- Rear shell of a 32 A plug; slides off for wiring. Datum: its seat on the front body's flange (71 across), z toward the cable.
- Front body: spigot 66.6 across to z 12. Three lugs, radius 33.3 to 35.5, z 3.7 to 6.6: top (x ±10.8) and both sides (y -20.3 to 0.3). Closes in 40°.
- Sprung pawl under the spigot, z 1.4 to 6.2, reaching radius 37; tip at x -7.5. A 3 mm blade must release it.
- O-ring: 2 mm cord on a 63.6 floor, z 9.7.
- Terminal insert: 60 across, to z 30.
- Socket lid: catch on top, 4 to 7 wide, 44 to 46 high, rear edge z 55 to 56; 150 N forward.
- Cable clamp, from z 62.3: 42.6 across, two 6 mm barbs at the sides (radius 22.2, rear faces z 68.7), four 3.6 notches at 45°. Seal rim: 36 inside.
- Nut: 50 x 2.5 thread, 400 N.
- Splashes; 200,000 a year.

One PA6 V0 moulding joins a wide bayonet rim to a narrow cable neck, with walls of about 2.6 mm between.

Three pairs of ledges, 3.5 mm thick, sit in front of the lugs with 0.2 mm of play. Windows behind them let the mould form their rear faces. The O-ring's bore, 67 mm, lies beyond the windows, so they stay outside the seal, and it squeezes the cord about 15%.

Inside the rim, one groove locks the pawl and a wider one admits it at the start of the turn. A 3.5 x 2 mm slot lets in the blade but no finger.

The lid catch is 6 mm wide and 45.4 mm high. Its sides are hollow, leaving a web that thickens toward the root; 150 N gives about 25 MPa in the web alone.

In the neck, four pointed keys stop the clamp from turning and two windows hold its barbs. A ridge 1.6 mm high hooks the seal's rim.

The part in build123d (millimetres):

```python
"""Housing. The seat, z 0 in the brief, lies at z = 50 here; +Y is up, toward the lid catch."""

import math
from build123d import *

DRAFT = 0.6
PLAY = 0.2  # a side, between mouldings
FAR = 45  # a radius clear of the rim
FLOOR_Z = 46
LUG_W, LUG_R, LUG_Z = 6, 45.4, FLOOR_Z + 60  # the socket's lid catches here
FLANGE_R, SEAT_Z = 35.5, 50
SPIGOT_R, SPIGOT_BORE_R, SPIGOT_Z = 33.3, 30.3, 62
WINDOW_Z, BROW_R, BROW_ARC_R, BROW_Z = (53.5, 57), 38.9, 31, 59.5
BRIDGE, TOP_WINDOW = 2.5, 10  # half widths
SIDE_WINDOWS = ((-7, -0.5), (-19.5, -10.5))  # heights
LEDGE_R = 34.2
LEDGE_INSET = 0.3
STOP_W = 2.5
CAM_LAP = 0.8
TWIST = 40
TWIST_FREE = 35.5
PAWL_X = 12
PAWL_Y = -31
PAWL_L = 20
PAWL_T = 2.2
PAWL_ANGLE = 9
PAWL_Z = (51.4, 56.2)
BACKLASH = 0.4
SLOT_X, SLOT_Z = (-7, -3.5), (52.6, 54.6)  # for a 3 mm blade
JOINT_R, JOINT_END_Z, LEAD_IN = 33.5, 68, 1.6
RIM_R, RIM_Z, RIM_LAND, CREASE_R, CREASE_Z, BELLY_R, BELLY_Z = 38.7, 48.8, 3, 37.9, 62, 32.8, 84
THROAT_R, THROAT_Z, WALL = 20.5, 103, 2.6
COLLAR_R, COLLAR_Z, NOTCH_W, NOTCH_DEPTH = 27.5, (110, 112.3), 3.2, 2.4
LUG_TOP, LUG_KNEE, LUG_TOE, LUG_HEEL, LUG_FRAME = 3.8, (38.4, 99.8), (27, 92), (26, 108.4), 1.3
LUG_WEB, LUG_WEB_LEAN = 2, 3.6  # the web between the pockets thickens toward its root
THREAD_D = 50
NECK_BORE_R = 21.5
NECK_Z = 134
SEAL_SEAT_R = 15.5
RIB_W, RIB_R, RIB_L, RIBS = 2.8, 20.3, 20, 4  # keys that keep the cable grip from turning
GRIP_PLATE = 2.8
BARB_W = 6
BARB_L = 3
SEAL_RIM_R = (18, 19.8)
SEAL_GAP = 3.6
SEAL_WALL = 2
CAM_END = TOP_WINDOW + CAM_LAP
PAWL = Pos(PAWL_X, PAWL_Y) * Rot(0, 0, 180 + PAWL_ANGLE)  # x runs along the pawl, y outward from its inner face
GRIP_ROOT = SEAL_GAP + GRIP_PLATE


def lean(length, angle=DRAFT):
    return length * math.tan(math.radians(angle))


def outline(*corners):
    """A face from its corners; a third number rounds that corner."""
    with BuildSketch() as face:
        Polygon(*[corner[:2] for corner in corners], align=None)
        for u, v, radius in [corner for corner in corners if len(corner) == 3]:
            fillet(face.vertices().sort_by_distance((u, v, 0))[0], radius)
    return face.sketch


def turned(*corners):
    """The section of (r, z) corners, revolved about Z."""
    with BuildPart() as body:
        with BuildSketch(Plane.XZ):
            add(outline(*corners))
        revolve(axis=Axis.Z)
    return body.part


def span(first, second):
    """The corners of a rectangle over two ranges."""
    return [(first[0], second[0]), (first[1], second[0]), (first[1], second[1]), (first[0], second[1])]


def prism(plane, corners, length, taper=0):
    with BuildPart() as body:
        with BuildSketch(plane):
            add(outline(*corners))
        extrude(amount=length, taper=taper)
    return body.part


def rim_windows():
    with BuildPart() as cores:
        for heights in SIDE_WINDOWS:
            add(prism(Plane.YZ.offset(-FAR), span(heights, WINDOW_Z), 2 * FAR))
        for side in (-1, 1):
            add(prism(Plane.XZ, span((side * BRIDGE, side * TOP_WINDOW), WINDOW_Z), -FAR))
        Cylinder(SPIGOT_R, 2 * SPIGOT_Z, mode=Mode.SUBTRACT)
    return cores.part


def latch_grooves():
    """One groove locks the pawl; a wider one lets it in while the lugs are free of the ledges."""
    depth, floor = PAWL_Z[1] + 2 * PLAY - RIM_Z, PAWL_T + 1.5 * PLAY
    with BuildPart() as grooves:
        for wall, ramp in ((0, 0), (TWIST, TWIST_FREE)):
            corners = [(wall, PAWL_L + BACKLASH, 0), (wall, PAWL_L + BACKLASH, floor), (ramp, PAWL_L - 0.5, floor), (ramp, PAWL_L / 2, floor)]
            add(prism(Plane.XY.offset(RIM_Z), [tuple((Rot(0, 0, -turn) * PAWL * Pos(u, v)).position)[:2] for turn, u, v in corners], depth, DRAFT))
    return grooves.part


def latch_slot():
    return prism(Plane.XZ.offset(FLANGE_R), span(SLOT_X, SLOT_Z), FAR)


def neck_windows():
    """The cable grip's barbs catch in these, and are pressed back through them."""
    edge, half = COLLAR_Z[1] + GRIP_ROOT + PLAY, BARB_W / 2 + 2 * PLAY
    with BuildPart() as windows:
        add(prism(Plane.YZ.offset(-FAR), span((-half, half), (edge - BARB_L - 2 * PLAY, edge)), 2 * FAR))
        Cylinder(NECK_BORE_R - PLAY, 2 * NECK_Z, mode=Mode.SUBTRACT)
    return windows.part


mouth, depth = FLANGE_R + PLAY, WINDOW_Z[1] - SEAT_Z
with BuildPart() as ledges:
    seat, ledge_t = Plane.XY.offset(SEAT_Z), WINDOW_Z[0] - SEAT_Z
    for low, high in SIDE_WINDOWS:
        add(prism(seat, span((-FAR, FAR), (low + LEDGE_INSET, high - LEDGE_INSET)), ledge_t, -DRAFT))
    for side in (-1, 1):
        add(prism(seat, span((side * (BRIDGE + LEDGE_INSET), side * (TOP_WINDOW - LEDGE_INSET)), (SPIGOT_BORE_R - 1, FAR)), ledge_t, -DRAFT))
    for side, turn in ((-1, 0), (1, -TWIST)):  # stops for the top lug, shut and open
        with Locations(Rot(0, 0, turn)):
            add(prism(seat, span((side * (CAM_END + lean(depth)), side * (CAM_END + STOP_W)), (SPIGOT_BORE_R - 1, FAR)), depth, -DRAFT))
    add(turned((LEDGE_R + 0.4, SEAT_Z), (mouth + 1, SEAT_Z), (mouth + 1, WINDOW_Z[1]), (LEDGE_R, WINDOW_Z[1]),
               (LEDGE_R + lean(depth), SEAT_Z + 1)), mode=Mode.INTERSECT)  # bevelled where the joint ring passes
with BuildPart() as brows:  # a crescent behind each pair of windows
    dip = math.degrees(math.asin((SIDE_WINDOWS[0][1] + SIDE_WINDOWS[1][0]) / 2 / RIM_R))
    with Locations(*[Rot(0, 0, angle) * Pos(BROW_R - BROW_ARC_R, 0) for angle in (dip, 90, 180 - dip)]):
        add(turned((0, WINDOW_Z[1]), (BROW_ARC_R, WINDOW_Z[1], 0.3), (BROW_ARC_R, BROW_Z, 1), (BROW_ARC_R - 2, CREASE_Z), (0, CREASE_Z)))
    Cylinder(mouth + 1, 2 * BELLY_Z, mode=Mode.SUBTRACT)
with BuildPart() as keys:  # pointed, to find the grip's notches
    foot, half = COLLAR_Z[1], RIB_W / 2
    with PolarLocations(0, RIBS, 180 / RIBS):
        add(prism(Plane.YZ, [(-half, foot), (half, foot), (half - lean(RIB_L), foot + RIB_L - 2), (0, foot + RIB_L, 0.4),
                             (lean(RIB_L) - half, foot + RIB_L - 2)], NECK_BORE_R + 1))
    add(turned((0, foot), (RIB_R, foot), (RIB_R + lean(RIB_L), foot + RIB_L), (0, foot + RIB_L)), mode=Mode.SUBTRACT)
with BuildPart() as lug:
    foot = THROAT_R - WALL
    with BuildSketch(Plane.YZ):
        add(outline((LUG_R, LUG_Z, 0.7), (LUG_R, LUG_Z - LUG_TOP, 0.7), (*LUG_KNEE, 25), LUG_TOE, (foot, LUG_TOE[1]),
                    (foot, COLLAR_Z[0] + 1), (LUG_HEEL[0] - 3, COLLAR_Z[0] + 1), (*LUG_HEEL, 4)))
    extrude(amount=LUG_W / 2, both=True)
    fillet([edge for edge in lug.edges() if abs(edge.center().X) > 1 and edge.center().Y > LUG_TOE[0]], 0.35)
    with BuildSketch(Plane.YZ.rotated((0, 0, LUG_WEB_LEAN)).offset(LUG_WEB / 2 + lean(LUG_R, LUG_WEB_LEAN))):
        add(outline((LUG_R - LUG_FRAME, LUG_Z - LUG_FRAME), (LUG_R - LUG_FRAME, LUG_Z - LUG_TOP + LUG_FRAME), (LUG_KNEE[0], LUG_KNEE[1] + 1.6, 25),
                    (LUG_TOE[0], LUG_TOE[1] + 1.8), (foot, LUG_TOE[1] + 1.8), (foot, LUG_HEEL[1] - 0.4)))
    pocket = extrude(amount=LUG_W, dir=(1, 0, 0), mode=Mode.SUBTRACT)
    add(mirror(pocket, about=Plane.YZ, mode=Mode.PRIVATE), mode=Mode.SUBTRACT)
    add(turned((0, BELLY_Z), (BELLY_R - WALL / 2, BELLY_Z - 0.5), (THROAT_R - WALL / 2, THROAT_Z - 0.4), (THROAT_R - WALL / 2, NECK_Z), (0, NECK_Z)), mode=Mode.SUBTRACT)
with BuildPart() as body:
    neck, ridge_r, ridge_z = THREAD_D / 2, SEAL_RIM_R[0] - PLAY, COLLAR_Z[1] + SEAL_GAP - SEAL_WALL  # the seal's rim hooks over the ridge
    add(turned((mouth + lean(WINDOW_Z[1] - RIM_Z), RIM_Z), (mouth, WINDOW_Z[1]), (LEDGE_R, WINDOW_Z[1]), (JOINT_R, WINDOW_Z[1] + LEAD_IN),
               (JOINT_R - lean(JOINT_END_Z - WINDOW_Z[1]), JOINT_END_Z), (BELLY_R - WALL, BELLY_Z - 0.9, 17), (THROAT_R - WALL, THROAT_Z - 0.8, 10),
               (THROAT_R - WALL - 0.1, COLLAR_Z[0], 0.5), (SEAL_SEAT_R, COLLAR_Z[0]),
               (SEAL_SEAT_R, ridge_z, 0.4), (ridge_r, ridge_z, 0.3), (ridge_r, COLLAR_Z[1]),
               (NECK_BORE_R, COLLAR_Z[1], 0.3), (NECK_BORE_R + lean(NECK_Z - COLLAR_Z[1]), NECK_Z, 0.5),
               (neck - 1.2, NECK_Z), (neck, NECK_Z - 1.2), (neck, COLLAR_Z[1]), (COLLAR_R, COLLAR_Z[1], 0.3), (COLLAR_R, COLLAR_Z[0], 0.5),
               (THROAT_R, COLLAR_Z[0], 1.5), (THROAT_R, THROAT_Z, 7.5), (BELLY_R, BELLY_Z, 20), (CREASE_R, CREASE_Z),
               (RIM_R, RIM_Z + RIM_LAND), (RIM_R, RIM_Z, 0.8)))
    for feature in (ledges, brows, lug, keys):
        add(feature.part)
    for cut in (rim_windows(), latch_grooves(), latch_slot(), neck_windows()):
        add(cut, mode=Mode.SUBTRACT)
    notch = [(COLLAR_R - NOTCH_DEPTH, 0), (COLLAR_R + NOTCH_DEPTH, -NOTCH_W), (COLLAR_R + NOTCH_DEPTH, NOTCH_W)]
    add(prism(Plane.XY.offset(COLLAR_Z[0] - 1), notch, 4), mode=Mode.SUBTRACT)

result = body.part
```
